When a switchgear cabinet is craned onto its pad, its base beams must carry the heavy gas tank inside. This small piece links a beam to the tank's skid; there are four per unit, 480 a year.

- The beam is a steel box tube, 50 wide and 100 high, lying on the pad, with corners of radius 8.
- The skid runs square to the beam. Its upright face takes an M10 bolt, 38 above the pad and 35 from the beam's side.
- Between skid and this piece lies a shim, 3 thick as a rule, picked from 1 to 6.
- Allow the bolt 2 mm of scatter in every direction.
- Load: the tank with its stand weighs about 800 kg. Assume that only two of the four links carry, so 3.9 kN downward on each.
- Outdoors, near the ground.

A length of rolled angle does this with a saw cut and one drilled hole, so I look no further. I choose 50 x 50 x 5 in S235, 70 long, welded end-on to the beam. Bare, it would rust so near the ground, so it is painted with the beam after welding.

The heel sits 8 above the pad, where the beam's rounded corner ends and its flat side begins. The hole is then 30 up the standing leg and halfway along. That leaves about 24 between the bolt's 22 flange and the beam, enough for a socket.

The hole is 14 for an M10 bolt, which gives the 2 mm of scatter each way. Sideways scatter is the shim's job.

The bolt pulls 35 from the weld: 3900 N x 35 = 137 N m. The angle's section modulus is about 3050 mm³, so the root sees 45 MPa, well under the 235 at which it yields.

The part in CadQuery (millimetres):

```python
"""Cleat. Welded end-on to a base beam, and bolted to a skid.

y points up from the heel, which sits 8 above the pad; z runs along the skid, from the middle of the cleat's length.
"""

import cadquery as cq

TIE = 50
TIE_T = 5
FLOAT_HOLE = 14
CLEAT_L = 70
CLEAT_GAUGE = 30


def angle_iron(side, t, start, end):
    """The heel lies on the z axis."""
    return (
        cq.Workplane("XY", origin=(0, 0, start))
        .polyline([(0, 0), (side, 0), (side, t), (t, t), (t, side), (0, side)])
        .close()
        .extrude(end - start)
    )


hole = cq.Workplane("YZ").center(CLEAT_GAUGE, 0).circle(FLOAT_HOLE / 2).extrude(TIE_T)

cleat = angle_iron(TIE, TIE_T, -CLEAT_L / 2, CLEAT_L / 2).cut(hole)

result = cleat
```
